A hot vacuum chamber stands in its cabinet on four ceramic spacers. This part joins each spacer to the chamber. Heights are in mm below the underside of the chamber's floor stiffener.

- The stiffener is 3 mm stainless steel, flat over a width of 38, with a 16 mm hole on the foot's axis.
- The skid that carries the spacer lies at 22. The spacer is 24 in diameter and 15 high, with a bore of 9.
- An M8 bolt comes up through skid and spacer, and its tip ends 6 above the stiffener's underside. It pulls with about 0.4 kN.
- Load: chamber with heaters, shelves and trays, about 170 kg, taken on two of the four feet: 170 × 9.81 / 2 = 0.8 kN.
- The chamber is pushed in along the skids, and when hot it moves up to 1.7 on them. The spacer must travel with the foot.
- The chamber runs at 250 °C.
- 2,400 a year, four in each oven.

The stiffener's 3 mm web is too thin to hold an M8 thread, so the foot brings its own. Flange and spigot together give 13 mm of thread, about ten turns, and the bolt's tip just fills it.

The spigot, 15.5 mm across and 6 mm long, centres the foot in the 16 mm hole. The 30 mm flange covers that hole and stays on the web's flat, where it is welded. A cup of 24.5 mm, 3 mm deep, takes the spacer and pushes it along; the play leaves room for stove cement. The cup's floor lies 7 mm below the stiffener, which with the 15 mm spacer makes up the 22 mm. With the bolt's pull the spacer bears (800 + 400) / 389 mm² = 3.1 MPa.

Every surface is round, so the foot is turned from 304 bar. It welds to the stainless stiffener and grows with it.

The model, in FreeCAD:

```python
"""Chamber foot, drawn upside down: z = 0 is the stiffener's underside, and z runs down toward the skid."""

import FreeCAD as App
import Part
from FreeCAD import Vector

M8 = (8, 1.25, 6.8)
LEAD_IN = 0.5
LIFTING_HOLE = 16
FOOT_D = 30
FOOT_T = 10
FOOT_SPIGOT = 6
FOOT_CUP = 3
FOOT_PLAY = 0.5
SPACER_D = 24


def turned(points):
    """A body of revolution about z, from its half section as (radius, z)."""
    section = Part.makePolygon([Vector(x, 0, z) for x, z in points + points[:1]])
    return Part.Face(section).revolve(Vector(0, 0, 0), Vector(0, 0, 1), 360)


r, bolt, spigot, cup = FOOT_D / 2, M8[0] / 2, (LIFTING_HOLE - FOOT_PLAY) / 2, (SPACER_D + FOOT_PLAY) / 2
foot = turned([(bolt, -FOOT_SPIGOT), (spigot - LEAD_IN, -FOOT_SPIGOT), (spigot, LEAD_IN - FOOT_SPIGOT), (spigot, 0), (r, 0), (r, FOOT_T - LEAD_IN), (r - LEAD_IN, FOOT_T),
               (cup, FOOT_T), (cup, FOOT_T - FOOT_CUP), (bolt, FOOT_T - FOOT_CUP)])

result = foot
Part.show(result)
```
